- Foot and stem of a bench stand whose loaded head turns on a vertical spindle. Heights are from the bench.
- Holds two bearings on one axis: 8 × 16 × 5 mm with its underside at 129 mm, and 8 × 22 × 7 mm with its underside at 75 mm. An 8 × 2 mm O-ring under the upper one must drag on the 7.98 mm spindle.
- The turning column above is 22 mm across at its lower edge, at 136.5 mm. Its skirt is 19.6 mm inside and leaves room up to 140 mm.
- From below it takes two steel discs, 114 × 3 mm, lying from 5 to 11 mm, with four 7.5 mm holes on a 45 mm radius. A 2.5 mm cover, 154 mm across, closes it with 2.9 × 13 mm tapping screws through those holes. The cover is notched to match the rim and stands on 3 mm feet, sunk 0.5 mm into it.
- Loads: 25 N down, 1,800 N mm of tilt from a hand on the head, 60 N up on the lower bearing.
- Eight pipette tips hang round the rim, 45° apart.
- Footprint up to 175 mm. Spills and 70% ethanol. 10,000 a year.

At 10,000 a year this is one ABS moulding, drawn along the axis and cored from below to walls of about 2.5 mm.

Bores moulded tight enough to hold a bearing would scatter too much, so each seat has six ribs, 0.8 mm wide and 0.2 mm tight on diameter, which crush. Ledges 1.2 mm wide take the axial loads: the upper bearing sits on its ledge, and the lower one pushes up against its own when the stand is lifted.

Under the upper bearing, an 11.5 mm gland squeezes the O-ring by 12%. A 3 mm upstand, 18.8 mm across, rises inside the column's skirt with 0.4 mm of gap a side and keeps spills off the bearing.

Below, eight radial ribs bear on the discs. The four screw bosses locate the discs and end 0.3 mm short of the cover, so the screws clamp the discs and not the bosses. Eight notches in the 158 mm rim match the cover's, and leave room for a long tip that swings inward while the head rests with the tips over them. The tips can't hang in them: between the notches the base stands up to about 17 mm high, and a tip that dips into its notch would strike it when the head turns. Nor can the rim shrink out of the way, as the cover is 154 mm across. So the holders' designer is asked to keep every tip that ends less than 18 mm above the bench at least 82 mm from the axis, which is 3 mm outside the rim. Slots centred 86.5 mm from the axis above and 96 mm below do that: a pipette centred in both leans outward, and the middle of its tip hangs more than 96 mm out, 17 mm beyond the rim. The head then turns fully loaded.

The model, in build123d:

```python
"""Base."""

from math import cos, radians, sin, tan
from build123d import *

BASE_D = 158
STATIONS = 8
PITCH = 360 / STATIONS
WALL, RIB, DRAFT = 2.5, 1.5, 0.7
BASE_Z, RIM_TOP, RIM_LEAN, RIM_EDGE = 3, 15, 2.5, 2.5
WAIST_R = 11
WAIST_Z = 136
FLARE = [(56, 17.5), (40, 20.5), (27, 26.5), (19.5, 39), (15, 64), (12.5, 93)]  # radius, height
NOTCH_R, NOTCH_AT, NOTCH_SPREAD, NOTCH_MOUTH_R, TOP_SLOPE = 7.5, 68.5, 10, 4, 7
NOTCH_BEVEL = [(-0.5, 10.5), (0.8, 13), (4, 15.5), (9, 18)]  # widening, height
FLARE_INSIDE = [(56, 15), (39, 18), (25, 25), (17, 38.5), (13, 60)]
UPSTAND_R = 9.4
UPSTAND_H = 3
BOSS_D = 6.5
BOSS_SHORT = 0.3
PILOT_D = 2.4
PILOT_TOP = 17
SCREW_AT = 45
SCREWS = 4
RIB_FROM, RIB_TO = 26, 60
FOOT_H = 3
FOOT_SINK = 0.5
COVER_D = 154
COVER_NOTCH_R = 9.2
COVER_PLAY = 0.25
COVER_Z = FOOT_H - FOOT_SINK
BALLAST_T = 3
BALLASTS = 2
BALLAST_Z = COVER_Z + WALL
BALLAST_TOP = BALLAST_Z + BALLASTS * BALLAST_T
TOP_BEARING, LOW_BEARING = (8, 16, 10.6, 5), (8, 22, 12.5, 7)
TOP_BEARING_Z, LOW_BEARING_Z, LEDGE = 129, 75, 1.2
SEAT_TIGHT, SEAT_RIBS, SEAT_RIB_W, SEAT_RIB_H = 0.2, 6, 0.8, 0.3
GLAND_D = 11.5
GLAND_H = 2.6
GLAND_WALL = 1.4
GLAND_HOLE = 8.8
GLAND_TOP = TOP_BEARING_Z - 0.5
GLAND_Z = GLAND_TOP - GLAND_H
SHOULDER_Z = TOP_BEARING_Z + TOP_BEARING[3]
UP = (Align.CENTER, Align.CENTER, Align.MIN)


def lean(height):
    """What the draft comes to over a height."""
    return height * tan(radians(DRAFT))


def heading(slope):
    return Vector(cos(radians(slope)), sin(radians(slope)))


def notch_plan(r, mouth_at=None):
    """A tip notch of the base: it spreads toward the rim, and turns outward at its mouth."""
    with BuildSketch() as plan:
        with BuildLine():
            end = CenterArc((NOTCH_AT, 0), r, 90 + NOTCH_SPREAD, 180 - 2 * NOTCH_SPREAD)
            side = [end @ 0, end @ 0 + heading(NOTCH_SPREAD) * ((mouth_at or BASE_D / 2 + WALL) - (end @ 0).X)]
            if mouth_at:
                side.append(side[-1] + heading(55) * 12)
            Polyline(*side, *[(p.X, -p.Y) for p in reversed(side)])
        make_face()
        if mouth_at:
            fillet(plan.vertices().group_by(Axis.X)[-2], NOTCH_MOUTH_R)
    return plan.sketch


def notch_cutter(wall):
    """The notch with its soft bevels, or the same grown by a wall."""
    r, mouth_at = NOTCH_R + wall, BASE_D / 2 - 3 - wall / 2
    with BuildPart() as cutter:
        loft([notch_plan(r - 0.1, mouth_at), Pos(Z=18) * notch_plan(r + 0.4, mouth_at - 4)])
        loft([Location((NOTCH_AT, 0, z - wall / 2), (0, TOP_SLOPE, 0)) * Pos(-NOTCH_AT, 0) * notch_plan(r + grow) for grow, z in NOTCH_BEVEL])
    return cutter.part


def ribbed_seat(d, depth, tight=SEAT_TIGHT, ribs=SEAT_RIBS):
    """A drafted pocket whose straight crush ribs grip a bearing"""
    r = (d - tight) / 2
    with BuildPart() as seat:
        Cone(r + SEAT_RIB_H, r + SEAT_RIB_H + lean(depth), depth, align=UP)
        with BuildSketch():
            with PolarLocations(r, ribs):
                Rectangle(2, SEAT_RIB_W)
            Circle(r, mode=Mode.SUBTRACT)
        extrude(amount=depth - 1, mode=Mode.SUBTRACT)
    return seat.part


def cover_plan(grow):
    """The cover's outline, or that of its rebate"""
    with BuildSketch() as plan:
        Circle(COVER_D / 2 + grow)
        with PolarLocations(0, STATIONS, PITCH / 2):
            add(notch_plan(COVER_NOTCH_R - grow, COVER_D / 2 - 3 + grow / 2), mode=Mode.SUBTRACT)
    return plan.sketch


def base_room():
    """What is cored out of the base from below."""
    rim_r, seat_top = BASE_D / 2 - WALL, LOW_BEARING_Z + LOW_BEARING[3]
    seat_r, cup_r, cup_z, ceiling = LOW_BEARING[1] / 2, GLAND_D / 2 + GLAND_WALL, GLAND_Z - GLAND_WALL, TOP_BEARING_Z - WALL
    corner = (rim_r - RIM_LEAN + 0.5, RIM_TOP - WALL + 0.3)
    with BuildPart() as room:
        with BuildSketch(Plane.XZ):
            with BuildLine():
                Polyline((seat_r + 0.5, LOW_BEARING_Z), (seat_r - LEDGE, LOW_BEARING_Z), (seat_r - LEDGE, seat_top),
                         (WAIST_R - WALL, ceiling), (cup_r, ceiling), (cup_r - 0.1, cup_z), (0, cup_z),
                         (0, BASE_Z), (rim_r, BASE_Z), corner)
                Spline(corner, *FLARE_INSIDE, (seat_r + 0.5, LOW_BEARING_Z))
            make_face()
        revolve(axis=Axis.Z)
        add(Location((0, 0, seat_top), (180, 0, 0)) * ribbed_seat(LOW_BEARING[1], LOW_BEARING[3]))
        with PolarLocations(0, STATIONS, PITCH / 2):
            add(notch_cutter(WALL), mode=Mode.SUBTRACT)
        with PolarLocations(SCREW_AT, SCREWS), Locations((0, 0, BALLAST_Z + BOSS_SHORT)):  # screw bosses, which locate the ballast
            Cone(BOSS_D / 2, BOSS_D / 2 + 0.6, 25, align=UP, mode=Mode.SUBTRACT)
        with BuildSketch(Plane.XY.offset(BALLAST_TOP)):  # ribs that bear on the ballast
            with PolarLocations(RIB_FROM, STATIONS):
                Rectangle(RIB_TO - RIB_FROM, RIB - 0.2, align=(Align.MIN, Align.CENTER))
        extrude(amount=20, taper=-DRAFT, mode=Mode.SUBTRACT)
    return room.part


rim_r, top, pilot_z = BASE_D / 2, WAIST_Z + UPSTAND_H, BALLAST_Z + BOSS_SHORT
with BuildPart() as base:
    with BuildSketch(Plane.XZ) as profile:
        with BuildLine():
            Polyline((WAIST_R, WAIST_Z), (UPSTAND_R, WAIST_Z), (UPSTAND_R - lean(UPSTAND_H), top), (0, top), (0, BASE_Z), (rim_r, BASE_Z), (rim_r - RIM_LEAN, RIM_TOP))
            Spline((rim_r - RIM_LEAN, RIM_TOP), *FLARE, (WAIST_R, WAIST_Z), tangents=[heading(180 - TOP_SLOPE), heading(91)])
        make_face()
        fillet(profile.vertices().sort_by(Axis.X)[-2], RIM_EDGE)
    revolve(axis=Axis.Z)
    with PolarLocations(0, STATIONS, PITCH / 2):
        add(notch_cutter(0), mode=Mode.SUBTRACT)
    add(base_room(), mode=Mode.SUBTRACT)
    extrude(Pos(Z=COVER_Z) * cover_plan(COVER_PLAY), amount=WALL, taper=DRAFT, mode=Mode.SUBTRACT)
    add(Pos(Z=TOP_BEARING_Z) * ribbed_seat(TOP_BEARING[1], top - TOP_BEARING_Z), mode=Mode.SUBTRACT)
    with Locations((0, 0, SHOULDER_Z)):  # above the bearing the ribs run out
        Cone(TOP_BEARING[1] / 2 - SEAT_TIGHT, UPSTAND_R - 1, top - SHOULDER_Z, align=UP, mode=Mode.SUBTRACT)
    with Locations((0, 0, TOP_BEARING_Z)):  # the bearing's ledge, and under it the drag ring's gland
        Hole(TOP_BEARING[1] / 2 - LEDGE, TOP_BEARING_Z - GLAND_TOP)
        CounterBoreHole(GLAND_HOLE / 2, GLAND_D / 2, TOP_BEARING_Z - GLAND_Z)
    with PolarLocations(SCREW_AT, SCREWS), Locations((0, 0, pilot_z)):
        Cone(PILOT_D / 2, PILOT_D / 2 - 0.1, PILOT_TOP - pilot_z, align=UP, mode=Mode.SUBTRACT)

result = base.part
```
